- Joins a stirring tool's crossbar to the socket at the foot of a vertical ram, so the tool can be changed with one screw.
- Datum: the socket's mouth, on the ram axis.
- Socket: 34.1 mm bore, 52 mm deep. An M12 × 60 screw crosses it 24 mm above the mouth, through 12.2 mm holes in both walls; it must thread into this part.
- Crossbar: square 304 tube, 47.6 mm, top face 48 mm below the mouth, with 30 mm holes through both walls. It is to be joined at both. It lies parallel to the screw, its longer arm away from the screw's head.
- Load: 1,023 N sideways, square to the crossbar's length, 229 mm below the mouth and 336 mm off the axis. In a crash, three times that; it may then bend but not break.
- Often wet, 50 °C. 30 a year.

I turn it from 304 bar, which welds to the crossbar and stands the bath. The shank is 34 mm by 99.5 long: 51.5 in the socket and 48 to the bar. Below a shoulder, a 29.8 mm spigot runs through both walls and stands 4 mm out for the lower weld.

The shank's end stops 0.5 mm short of the socket's floor. The screw has only 0.1 mm of play either way, so with no gap there a shank slightly long above the cross hole would keep the screw out. The cross hole is 72 mm above the shoulder.

The cross hole is plain at 12.2 mm for the first 16 mm and tapped M12 beyond. The screw runs on into the far wall, so it works in double shear.

That hole is one weak section; the spigot would see about the same at the shoulder if the upper weld carried nothing. With the full moment at the hole, bending is 1,023 N × 0.253 m / 3.56 cm³ = 73 MPa and torsion 344 N m / 5.37 cm³ = 64 MPa, about 133 MPa combined. Yield is around 205 MPa. A crash at three times the force gives about 400 MPa, which bends the stub but stays below its tensile strength.

The model, in FreeCAD:

```python
"""Stub. z points up from the shoulder, on the crossbar's top face; the socket's mouth is at z = 48. The screw enters from -y, and the crossbar's longer arm points to +y."""

import FreeCAD as App
import Part
from FreeCAD import Vector

FITTED_PLAY = 0.2  # round a bolt that works in shear
PY = Vector(0, 1, 0)
NY = Vector(0, -1, 0)
NZ = Vector(0, 0, -1)
COLLAR_LOW = -478
COLLAR_SOCKET = 52
COLLAR_SCREW_Z = -454
STUB_D, STUB_SPIGOT, STUB_TAIL = 34, 30, 4  # the spigot runs through the crossbar and stands out below for its weld
STUB_GAP = 0.5  # to the socket's floor, so that the cross holes can line up
BAR = 47.625
BAR_TOP = -526

COLLAR_SCREW = 12
STUB_LENGTH = COLLAR_LOW + COLLAR_SOCKET - STUB_GAP - BAR_TOP
STUB_SCREW_Z = COLLAR_SCREW_Z - BAR_TOP
STUB_SHANK_DEPTH = 16  # for the screw's plain shank

stub = Part.makeCylinder(STUB_D / 2, STUB_LENGTH)
top_edges = [e for e in stub.Edges if abs(e.CenterOfMass.z - STUB_LENGTH) < 1e-6]
stub = stub.makeChamfer(1, top_edges)

spigot = Part.makeCylinder((STUB_SPIGOT - 0.2) / 2, BAR + STUB_TAIL, Vector(0, 0, 0), NZ)
stub = stub.fuse(spigot).removeSplitter()

stub_shank = Part.makeCylinder((COLLAR_SCREW + FITTED_PLAY) / 2, STUB_SHANK_DEPTH, Vector(0, -STUB_D / 2, STUB_SCREW_Z), PY)
stub_screw = Part.makeCylinder(COLLAR_SCREW / 2, STUB_D - STUB_SHANK_DEPTH, Vector(0, STUB_D / 2, STUB_SCREW_Z), NY)
stub = stub.cut(stub_shank).cut(stub_screw)

result = stub
Part.show(result)
```
